A long, thin compression spring pushes two nested gage plungers apart, and this piece keeps it straight where nothing else does. The spring is 1.35 mm outside and 0.99 mm inside; measured from the floor of a 1.5 mm wide, 0.2 mm deep seat in the outer plunger, it crosses a 3.9 mm bore up to 7.1 mm when the gage is open, then enters the other plunger's 1.5 mm pocket, whose floor lies at 17.8 mm open and 11.1 mm shut. The piece must stay in its seat under the spring's 1.1 to 2.1 N alone and leave the spring 17.5 mm when open; it works in oil, and 3,000 are used each year.

A headed wire does the job: the spring pushes on the head and so keeps it in its seat, with no fixing. It is cut from C10C cold-heading wire, headed, tumbled to round the end and oiled.

The 0.8 mm shank has 0.19 mm of play in the coil. Its overall length of 10 mm is a choice between two limits. Open, it reaches 2.9 mm into the far pocket, so the wide bore is bridged. Shut, it stops 1.1 mm short of that pocket's floor.

The head is 1.35 mm across, to carry the whole end coil and still enter the 1.5 mm seat. At 0.3 mm thick it leaves the spring its 17.5 mm. It holds 0.43 mm³, or 0.85 mm of wire; that is about one diameter, which a single blow can upset.

The model, in FreeCAD:

```python
"""Spring guide."""

import FreeCAD as App
import Part
from FreeCAD import Vector

SPRING_D = 1.35
GUIDE_D, GUIDE_L, GUIDE_HEAD_H = 0.8, 10, 0.3  # keeps the spring straight in the outer plunger

head = Part.makeCylinder(SPRING_D / 2, GUIDE_HEAD_H)  # the spring holds this head in its pocket
pin = Part.makeCylinder(GUIDE_D / 2, GUIDE_L - GUIDE_HEAD_H, Vector(0, 0, GUIDE_HEAD_H))

result = head.fuse(pin).removeSplitter()
Part.show(result)
```
